The steering servo of a guide cane hangs under a slotted aluminium cross member, held by one bracket on each flank; design the left one. The datum is the member's underside, on its centre line. An M4 screw enters the slot there, 28 mm left of the servo's middle. The servo's flank is 16.75 mm left of its middle and has four M2.5 threads: 23 mm behind and 9 mm ahead of the member's centre line, at 31 and 47 mm below its underside. The member is 20 mm wide. At 10 N m peak steering torque each bracket takes 180 N fore and aft at its M4 screw. Three are needed each year, for dry use.

The servo's flank is upright and the member's underside is level, so the bracket is an L: one laser-cut blank of 5052-H32, bent once through 90°. At this number that is cheaper than milling, and 1.9 mm of sheet just carries the load, which bends the leg in its own plane but also twists it.

The leg lies flat on the servo. It is 18 mm wide at the top, within the member's width, and spreads below to reach all four screws with 5 mm of metal beyond their centres. The screws' middle lies 39 mm below the member, so 180 N bends the neck with at most 7,000 N mm. Over 1.9 × 18² / 6 = 103 mm³ that is 68 MPa. The M4 screw also stands 10.3 mm outside the middle of the leg's sheet, so 180 N twists the neck with 1,850 N mm. Over 0.31 × 18 × 1.9² = 20.1 mm³ that is 92 MPa of shear. Together they come to at most √(68² + 3 × 92²) = 173 MPa, about nine tenths of the sheet's yield of 193 MPa. The neck holds at peak torque, but with little to spare, so the sheet must not be thinner.

The tab turns outward, away from the servo, so a key reaches its M4 screw from below. The inside bend radius equals the sheet's thickness.

CAD program (FreeCAD, mm):

```python
"""Left motor bracket. Hangs the steering servo under the cross member; x runs up from 3.8 mm below the member's underside, y forward along the servo from the member's middle, and z outward from the servo's flank."""

import math
import FreeCAD as App
import Part
from FreeCAD import Vector

STEER_X = -50
CLEAR = {2: 2.2, 2.5: 2.7, 3: 3.4, 4: 4.5, 5: 5.5, 6: 6.6}
PROFILE = 20
THIN = 1.9
KNEE = 2 * THIN
MEMBER_X = -23  # cross member
MOTOR_TOP = -37
MOTOR_SIZE = (58.5, 33.5, 44)
MOTOR_HOLES = [(x, z) for x in (4, 36) for z in (-14, -30)]
MOTOR_BOLT_Y = 28


def polar(r, angle):
    return r * math.cos(math.radians(angle)), r * math.sin(math.radians(angle))


def bend(t, y0, y1):
    """Sheet that lies on z = 0 bends up at x = 0."""
    def arc(r):
        x, z = polar(r, -45)
        return Part.Arc(Vector(0, y0, 2 * t - r), Vector(x, y0, 2 * t + z), Vector(r, y0, 2 * t)).toShape()

    edge = Part.Wire([
        Part.LineSegment(Vector(0, y0, 0), Vector(0, y0, t)).toShape(),
        arc(t),
        Part.LineSegment(Vector(t, y0, 2 * t), Vector(2 * t, y0, 2 * t)).toShape(),
        arc(2 * t),
    ])
    return Part.Face(edge).extrude(Vector(0, y1 - y0, 0))


MOTOR_KNEE_Z = -PROFILE - KNEE

spots = [(MOTOR_TOP + z - MOTOR_KNEE_Z, STEER_X + x - MEMBER_X) for x, z in MOTOR_HOLES]
low, high, back, front, half = spots[1][0] - 5, spots[0][0] + 5, spots[0][1] - 5, spots[-1][1] + 5, PROFILE / 2 - 1
reach = MOTOR_BOLT_Y - MOTOR_SIZE[1] / 2 - KNEE

outline = [(0, half), (-5, half), (high, front), (low, front), (low, back), (high, back), (-5, -half), (0, -half), (0, half)]
leg = Part.Face(Part.makePolygon([Vector(x, y, 0) for x, y in outline])).extrude(Vector(0, 0, THIN))
leg = leg.makeFillet(2, [e for e in leg.Edges if e.BoundBox.ZLength > THIN / 2 and e.CenterOfMass.x < -1])
for x, y in spots:
    leg = leg.cut(Part.makeCylinder(CLEAR[2.5] / 2, THIN + 2, Vector(x, y, -1)))

tab = Part.makeBox(THIN, 2 * half, reach + 7, Vector(THIN, -half, KNEE))
tab = tab.makeFillet(2, [e for e in tab.Edges if e.CenterOfMass.z > KNEE + reach + 6.9 and abs(e.CenterOfMass.y) > half - 0.1])
tab = tab.cut(Part.makeCylinder(CLEAR[4] / 2, THIN + 2, Vector(THIN - 1, 0, KNEE + reach), Vector(1, 0, 0)))

bracket = leg.multiFuse([bend(THIN, -half, half), tab]).removeSplitter()

result = bracket
Part.show(result)
```
